A floor-running robot follows magnetic tape with two sensors, one ahead of its axle and one behind. Design the piece that hangs one sensor under the chassis.

The chassis underside is 100 mm above the floor and has two M5 threads, 60 mm apart across the robot. The sensor's mounting face is upright, 19 mm further from the axle than those threads. The sensor is 160 mm long, 20 deep and 35 high, and weighs 220 g. It has two M4 threads in that face, 70 mm apart and 25 mm above its bottom. Its bottom runs 25 mm above the floor, and we need 5 mm of height setting each way.

At the rear, a card reader fills the space up to 5 mm outside the thread line, below 40 mm from the floor. Allow 5 g over door strips, which is 11 N. Indoors, with damp floors. We need 200 a year.

The sensor needs a flat face square to the chassis and a height that can be set. One bend gives both faces, so this is an angle, laser cut from 3 mm 5052 aluminium. It stands damp floors without a coat, and tumbling takes off the sharp edges.

The strip is 100 mm wide, enough for both hole pairs. The flange reaches 28 mm in from the sensor's face and has two 5.5 mm holes on the M5 threads. The upright ends 36 mm above the floor, so the sensor's bottom stays the lower of the two.

Two upright slots, 4.5 mm wide with 10 mm between end centres, give the 5 mm each way. They are centred 50 mm above the floor, where the sensor's threads lie at nominal height.

Strength is no issue: 11 N at 29 mm from the screws makes 0.32 N m, about 2.4 MPa through the flange's holes.

The model, in build123d:

```python
"""Sensor hanger. The origin is on the floor under the axle; x runs out to the sensor, and sizes named _Y lie along it."""

from build123d import *

HIGH = (Align.CENTER, Align.CENTER, Align.MAX)
SIDES = (1, -1)
CLEAR = {3: 3.4, 4: 4.5, 5: 5.5, 6: 6.6, 8: 9}  # clearance holes
CHASSIS_Z = 100
TAPE_Y = 96
TAPE_Z = 25
TAPE_HOLES = 70
HANGER_T = 3
HANGER_W = 100
HANGER_FLANGE = 28
HANGER_HOLES = 60
TAPE_SCREW_Z, HANGER_SCREW_Y = TAPE_Z + 25, TAPE_Y - 19


def folded(corners, thickness, width, y=0.0):
    """A strip bent along y: the corners of its middle line in x and z, with an inner radius of one thickness."""
    points = [Vector(*corner) for corner in corners]
    lefts = [Vector(0, 0, 1).cross(b - a).normalized() for a, b in zip(points, points[1:])]
    shifts = [lefts[0], *(a + b for a, b in zip(lefts, lefts[1:])), lefts[-1]]
    sides = {s: [p + shift * (s * thickness / 2) for p, shift in zip(points, shifts)] for s in SIDES}
    with BuildSketch() as section:
        Polygon(*sides[-1], *sides[1][::-1], align=None)
        for k in range(1, len(points) - 1):
            inner = 1 if lefts[k - 1].cross(lefts[k]).Z > 0 else -1
            for s, radius in ((inner, thickness), (-inner, 2 * thickness)):
                fillet(section.vertices().sort_by_distance(sides[s][k])[0], radius)
    with BuildPart() as strip:
        extrude(Plane.XZ.offset(-y) * section.sketch, amount=width / 2, both=True)
    return strip.part


HANGER_CORNERS = [(TAPE_Y - HANGER_T / 2, TAPE_SCREW_Z - 14), (TAPE_Y - HANGER_T / 2, CHASSIS_Z - HANGER_T / 2), (TAPE_Y - HANGER_FLANGE, CHASSIS_Z - HANGER_T / 2)]

with BuildPart() as hanger:
    add(folded(HANGER_CORNERS, HANGER_T, HANGER_W))
    with Locations([(HANGER_SCREW_Y, s * HANGER_HOLES / 2, CHASSIS_Z) for s in SIDES]):
        Cylinder(CLEAR[5] / 2, HANGER_T, align=HIGH, mode=Mode.SUBTRACT)
    with BuildSketch(Plane.YZ.offset(TAPE_Y)):  # slots set the sensor's height over the tape
        with Locations([(s * TAPE_HOLES / 2, TAPE_SCREW_Z) for s in SIDES]):
            SlotCenterToCenter(10, CLEAR[4], rotation=90)
    extrude(amount=-HANGER_T, mode=Mode.SUBTRACT)

result = hanger.part
```
